- Non-return valve over a suction slot in a tank crawler's belly plate. It opens with the pump's flow and shuts when the pump stops.
- Slot: 110 x 30 mm. Datum: its centre, on the plate's upper face; y aft.
- M4 threads in the plate at y 29, x 0 and ±45, under a clamping strip 11 mm wide.
- A steel stiffener, 124 x 35 x 3, is glued on top from y -18.5 to 16.5 and bears the water.
- Duct walls: y -20.7 in front, y 35.3 behind, x 65 on the nearer side.
- Opening angle: 65 degrees.
- Standing water in the hose presses back with 15 kPa, about 50 N over the slot.
- Muddy fresh or brackish water. Two per robot, 60 a year.

The stiffener carries the 50 N, so the part itself only has to seal and bend. A plain piece of 2 mm EPDM, cut from sheet, does both and doesn't mind the water.

It measures 124 x 53, which leaves 2.2 mm to the duct's wall in front and 0.8 to the one behind. It laps the slot by 7 mm at each end and 3.5 in front.

Strip and stiffener leave 7 mm of bare rubber between them, and that is the hinge. Bent through 65 degrees it has a radius of about 6.2 mm, so the surface stretches by 2/(2 x 6.2) = 16%, which EPDM takes again and again.

Held along its aft edge, it swings up clear of the wall behind. Three 4.5 mm holes, 5.5 from that edge, take the screws.

CAD program (CadQuery, mm):

```python
"""Flap. The origin is the middle screw hole, on the plate's upper face at the brief's y 29; here y runs forward."""

import cadquery as cq

CLEARANCE = {3: 3.4, 4: 4.5, 5: 5.5, 6: 6.6, 8: 9, 10: 11, 12: 13}
FLAP = (124, 53, 2)
FLAP_STRIP_W, FLAP_SCREW_X = 11, (-45, 0, 45)


def make_strip(length, width, t, holes, middle=0):
    """A flat strip along x, with M4 clearance holes on y = 0."""
    return (
        cq.Workplane("XY")
        .center(0, middle)
        .rect(length, width)
        .extrude(t)
        .edges("|Z")
        .fillet(2)
        .cut(
            cq.Workplane("XY")
            .pushPoints([(x, 0) for x in holes])
            .circle(CLEARANCE[4] / 2)
            .extrude(t)
        )
    )


result = make_strip(*FLAP, FLAP_SCREW_X, (FLAP[1] - FLAP_STRIP_W) / 2)
```
